- Lets dust into a robot vacuum's bin and keeps it there when the fan stops or the bin is carried.
- Datum: centre of the inlet, in the bin's flat floor; x rearward.
- Inlet: lens-shaped, 15 mm along x and 49 mm across.
- Fixing points on the floor: two 3 mm pegs at x 11.8, y ±16. A clamp bar covers x 9 to 14.6.
- The bin's front wall is at x −10.9.
- Air comes from below. The fan gives up to 1,000 Pa, and the flap should take little of it. It must close by itself.
- Dry dust, grit and hair; opened on every run.
- One per robot, 100,000 a year.

A sheet that bends needs no hinge, so the flap is one piece of silicone, cut with a steel-rule die. Silicone stays flexible and springs back flat.

Thickness settles how easily it opens. At 0.4 mm its weight equals about 4.5 Pa. With a modulus of about 2.5 MPa, 100 Pa is enough to bend the 18 mm free length well open, a tenth of the fan's suction. Stiffness grows with the cube of thickness, so a 1 mm sheet would be 16 times as stiff.

It measures 25.8 × 52 mm. That overlaps the inlet by 1.7 mm at the ends and 1.8 mm at the front, and clears the bin's wall by 1.6 mm. The corners are rounded to 3 mm. Two 3 mm holes fit the pegs and locate it under the clamp, whose edge becomes the bending line.

The part in build123d (millimetres):

```python
"""Inlet flap. X counts from the robot's centre, so the inlet's centre is at x = -16; z = 0 lies on the bin's floor."""

from build123d import *

DRAFT = 0.6
SIDES = (-1, 1)  # left, right
PEG_D, FLAP_PEGS = 3, [(-4.2, s * 16) for s in SIDES]


def disc(d, *centres):
    with BuildSketch() as s:
        with Locations(*(centres or [(0, 0)])):
            Circle(d / 2)
    return s.sketch


def rect(x0, x1, y0, y1, r=0):
    with BuildSketch() as s:
        with Locations(((x0 + x1) / 2, (y0 + y1) / 2)):
            Rectangle(abs(x1 - x0), abs(y1 - y0))
        if r:
            fillet(s.vertices(), r)
    return s.sketch


def prism(outline, z0, z1, lean=DRAFT, on=Plane.XY):
    """The outline at z0, drawn to z1; its walls lean in by the draft."""
    with BuildPart() as p:
        extrude(Pos(0, 0, z0) * outline, amount=abs(z1 - z0), dir=(0, 0, z1 - z0))
        if lean:
            neutral = Plane((0, 0, z0), z_dir=(0, 0, z1 - z0))
            add([s.draft([f for f in s.faces() if abs(f.normal_at().Z) < 0.5], neutral, lean) for s in p.solids()], mode=Mode.REPLACE)
    return p.part if on is Plane.XY else on.location * p.part


def pad(outline, z0, z1, lean=DRAFT, on=Plane.XY):
    add(prism(outline, z0, z1, lean, on))


FLAP = (-25.3, 0.5, -26, 26)
FLAP_T = 0.4

with BuildPart() as p:
    pad(rect(*FLAP, 3) - disc(PEG_D, *FLAP_PEGS), 0, FLAP_T, 0)

result = p.part
```
